The rear spar of a small delta wing stops short of the tip. Your part carries the lift of the outer wing back to it, one in each wing, 40 a year.

Distances run outboard from the middle of the innermost rib you cross. There are 9 mm ribs at 0, 269.5 and 525.5 mm, and the tip rib's inner face is at 710.5 mm. The rear spar runs nearly parallel until about 325 mm. The three ribs must stay whole along their top 14 mm; below that they will be slotted from underneath to suit your thickness.

Between the skins you have, above and below the chord plane: 30 and 30 mm at 0; 29.5 and 29 at 269.5; 28 and 26 at 525.5; 26.2 and 21.6 at 710.5. These hold at the middle of your thickness; toward the trailing edge each skin closes in by up to 0.1 mm per mm. Both skins and all ribs are bonded to your part.

At 3.8 g, 0.91 kN of lift acts 250 mm outboard of the middle rib. Weight matters.

This is a shallow beam, within 2 mm of its deepest where the load is greatest, so it should fill the wing. I cut it from 9 mm 6061-T6 plate by laser. The thickness gives the skins a broad edge to bond to, with no flanges to fold. The laser cuts that edge square and the skins slope, so the glue is 0.12 mm thick along the rear edge but up to 1 mm along the front, and has to be a gap-filling epoxy paste.

It starts 12 mm inboard of the first rib and ends at the tip rib, 722.5 mm in all. The overlap with the rear spar spans a whole rib bay, so the load passes through two ribs and the skins. Its depth falls from about 59 to 47 mm.

At each crossed rib a 9.4 mm slot, 14 mm deep, opens upward. The rib's own slot opens downward, and the two interlock.

Between the ribs the web is cut to a lattice with 4 mm diagonals and 4.5 mm caps. At the middle rib 0.91 kN × 250 mm = 228 N m. Over 53 mm between caps that is 4.3 kN, or about 107 MPa in 40 mm² of cap, under half of yield. The plate stays solid for 25 mm either side of the middle rib, and for 12 mm either side of the other two.

The middle rib needs the 25 mm because its slot cuts the top cap where the load is greatest. The 43.5 mm of plate below the slot takes 228 N m at 80 MPa, but the cap's 4.1 kN has to get down to it through the neck of plate between the slot and the first opening, and acts 11.75 mm above the slot's floor. With 12 mm the neck would be 9.3 mm wide and bend at about 370 MPa, past the yield of 6061-T6 at 240 MPa, and the spar would lean on the glue in the slot and on the skin. With 25 mm it is 22.3 mm wide, and the same load bends it at about 65 MPa.

The model, in CadQuery:

```python
"""Tip spar. Overlaps the rear spar by one bay and runs on to the tip rib.

x runs outboard from the aircraft's middle: the innermost rib crossed, the brief's zero, is at x = 1230.5.
In the finished part y is up from the chord plane, and z runs through the thickness.
In foil, height and TIP_SPAR_Y, y runs forward from the trailing edge, and z is up.
"""

import math
import cadquery as cq

BOND = 0.12  # glue line between a skin and its frame
ROUTED_R = 3.5  # inside corners of the lattice
SKIN = 0.8
EDGE = 1  # half thickness of a trailing edge
WING_TOP = ((0.25, 0.025), (0.5, 0.05), (0.7, 0.052), (0.9, 0.078), (1, 0.036), (1, 0))
WING_BOTTOM = ((0.25, 0.025), (0.48, 0.048), (0.65, 0.042), (0.93, 0.029), (1, 0.018), (1, 0))
TIP_X = 1950
WING = ((145, 0, 1935), (TIP_X, 0, 545), WING_TOP, WING_BOTTOM)
RIB_T = 9
ELEVONS = {"inner": (748, 957, 842), "middle": (960, 1139, 995), "outer": (1142, 1748, 1209)}
SERVO_X = 26
SERVO_RIB_XS = [rod + SERVO_X - RIB_T / 2 for _, _, rod in ELEVONS.values()]
RIB_XS = (275, 630, *SERVO_RIB_XS, 1500, 1756, TIP_X - RIB_T / 2)
RIB_BRIDGE = 14
TIP_SPAR_Y, TIP_SPAR_T, TIP_SPAR_RIB = 300, 9, 4
RIB_CAP, RIB_BAR = 4.5, 4


def figure(points, radius, thickness):
    """A polygon with rounded corners."""
    return plate(cq.Workplane("XY").polyline(points).close(), thickness).edges("|Z").fillet(radius)


def plate(outline, thickness):
    """A flat piece, even about z = 0."""
    return outline.extrude(thickness).translate((0, 0, -thickness / 2))


def bezier(points, t):
    while len(points) > 1:
        points = [(a[0] + (b[0] - a[0]) * t, a[1] + (b[1] - a[1]) * t) for a, b in zip(points, points[1:])]
    return points[0]


def foil(plan, x, side, wall=0, count=20):
    """One side of the aerofoil at span x, from trailing to leading edge, as (y, z); wall takes it inward, square to the skin."""
    (x0, trail0, lead0), (x1, trail1, lead1) = plan[:2]
    curve, share = plan[2 if side > 0 else 3], (x - x0) / (x1 - x0)
    trail, lead = trail0 + (trail1 - trail0) * share, lead0 + (lead1 - lead0) * share
    chord, sweep, taper = lead - trail, (trail1 - trail0) / (x1 - x0), (lead1 - trail1 - lead0 + trail0) / (x1 - x0)
    poles = [(trail + u * chord, h * chord + EDGE * (h > 0)) for u, h in curve]
    points = []
    for k in range(-1, count + 1):
        t = max(k, 0) / count
        y, z = bezier(poles, t) if k >= 0 else (trail, EDGE)
        run = (cq.Vector(bezier(poles[1:], t)) - cq.Vector(bezier(poles[:-1], t))).normalized()
        drift = -run.y * (sweep + (y - trail) / chord * taper) + run.x * (z - EDGE) / chord * taper
        inset = wall * math.hypot(1, drift)
        points.append((y + inset * run.y, side * (z - inset * run.x)))
    return points


def height(plan, x, y, side, wall=0):
    points = foil(plan, x, side, wall, 120)
    k = min(max(sum(p[0] <= y for p in points), 1), len(points) - 1)
    (y0, z0), (y1, z1) = points[k - 1:k + 1]
    return z0 + (z1 - z0) * (min(y, y1) - y0) / (y1 - y0)


def grown(limits, by):
    return limits[0] - by, limits[1] + by


def lattice(part, nodes, bar, thickness):
    """Cuts a triangular bay between each three nodes of a zigzag, and leaves bars along its lines."""
    for triangle in zip(nodes, nodes[1:], nodes[2:]):
        a, b, c = map(cq.Vector, triangle)
        sides = [(b - c).Length, (c - a).Length, (a - b).Length]
        centre = (a * sides[0] + b * sides[1] + c * sides[2]) / sum(sides)
        radius = (b - a).cross(c - a).Length / sum(sides)
        if radius > bar / 2 + ROUTED_R + 1:
            corners = [centre + (p - centre) * (1 - bar / 2 / radius) for p in (a, b, c)]
            part = part.cut(figure(corners, ROUTED_R, thickness))
    return part


def truss(part, limits, solid, depth_at, thickness):
    """Cuts a rib or spar between its limits to a lattice, but for the solid stretches; depth_at gives its upper or lower edge at a station."""
    start = limits[0]
    for end, resume in sorted([*solid, (limits[1], limits[1])]):
        end = min(end, limits[1])
        if end - start > 20:
            middle = (start + end) / 2
            count = max(1, round((end - start) / max(depth_at(middle, 1) - depth_at(middle, -1), 50)))
            stations = [start, *(start + (end - start) * k / count for k in range(count + 1)), end]
            nodes = [(s, depth_at(s, (-1) ** k) - (-1) ** k * (RIB_CAP - RIB_BAR / 2)) for k, s in enumerate(stations)]
            part = lattice(part, nodes, RIB_BAR, thickness)
        start = max(start, resume)
    return part


def tip_spar_height(x, side):
    return side * min(side * height(WING, x, y, side, SKIN + BOND) for y in grown((TIP_SPAR_Y, TIP_SPAR_Y), TIP_SPAR_T / 2))


start, end, ribs = RIB_XS[TIP_SPAR_RIB] - 12, TIP_X - RIB_T, RIB_XS[TIP_SPAR_RIB:-1]
upper, lower = ([(x, tip_spar_height(x, side)) for x in (start + (end - start) * k / 10 for k in range(11))] for side in (1, -1))
outline = (
    cq.Workplane("XY")
    .moveTo(*lower[0])
    .spline(lower[1:], includeCurrent=True)
    .lineTo(*upper[-1])
    .spline(upper[-2::-1], includeCurrent=True)
    .close()
)
spar = plate(outline, TIP_SPAR_T)
for x in ribs:
    slot = cq.Workplane("XY").box(RIB_T + 2 * 0.2, 100, TIP_SPAR_T, centered=(True, False, True))
    spar = spar.cut(slot.translate((x, tip_spar_height(x, 1) - RIB_BRIDGE, 0)))

# The middle rib's slot cuts the top cap where the load is greatest, so more plate stays solid beside it
solid = [grown((x, x), beside) for x, beside in zip(ribs, (12, 25, 12))]
result = truss(spar, (start, end - 4), solid, tip_spar_height, TIP_SPAR_T)
```
